Our drone carries its satellite antenna and compass on a thin mast, away from the battery currents. You're designing the foot that stands the mast on the deck. The deck is a 2 mm circuit board with a 3.2 mm hole on the mast's axis and a 2.7 mm hole 8.5 mm beside it; screws can only come from below. The mast is a 4 mm aluminium rod. Antenna, mast and head weigh about 34 g together, with the weight near the top, 90 mm above the deck. A 5 g landing therefore tips the foot with about 0.15 N m. The compass must not turn about the mast once it has been set. Up to 20 mm above the deck and 12.3 mm from the axis are free; just beyond that, the head of an M2.5 bolt stands on the deck. We build 30 a year.

With 30 a year and a round shape, the foot is turned from 6061-T6 bar, which is also non-magnetic next to a compass.

A flange of 24 mm by 2 mm spreads the tipping load on the board. It clears the bolt's head beside it by 0.3 mm, of which the play of the screws in their holes can take 0.2 mm, so it must not grow. At its edge, 12 mm out, 0.15 N m pulls the centre screw with about 13 N, which is small for M3. The stem is 8 mm thick and ends 16 mm above the deck. From the top it has a 4.1 mm bore, 7 mm deep, in which the rod is glued; from below it is tapped M3 up to that bore.

One screw alone would let the foot turn, so the flange has a second thread, M2.5, over the deck's other hole, 8.5 mm from the axis. It fixes the heading. That hole is drilled and tapped after turning.

The part in FreeCAD (millimetres):

```python
"""Mast foot."""

import FreeCAD as App
import Part
from FreeCAD import Vector

MAST_D = 4
MAST_SEAT = 7
FOOT_D, FOOT_T, FOOT_STEM, FOOT_H = 24, 2, 8, 16
FOOT_CLOCK = 8.5  # a second screw keeps the compass's heading

flange = Part.makeCylinder(FOOT_D / 2, FOOT_T)
stem = Part.makeCylinder(FOOT_STEM / 2, FOOT_H - 0.5)
tip = Part.makeCone(FOOT_STEM / 2, FOOT_STEM / 2 - 0.5, 0.5, Vector(0, 0, FOOT_H - 0.5))
foot = flange.multiFuse([stem, tip])

bore = Part.makeCylinder(1.5, FOOT_H)
seat = Part.makeCylinder(MAST_D / 2 + 0.05, MAST_SEAT, Vector(0, 0, FOOT_H - MAST_SEAT))
screw = Part.makeCylinder(1.25, FOOT_H, Vector(0, FOOT_CLOCK, 0))
foot = foot.cut(bore).cut(seat).cut(screw).removeSplitter()

result = foot
Part.show(result)
```
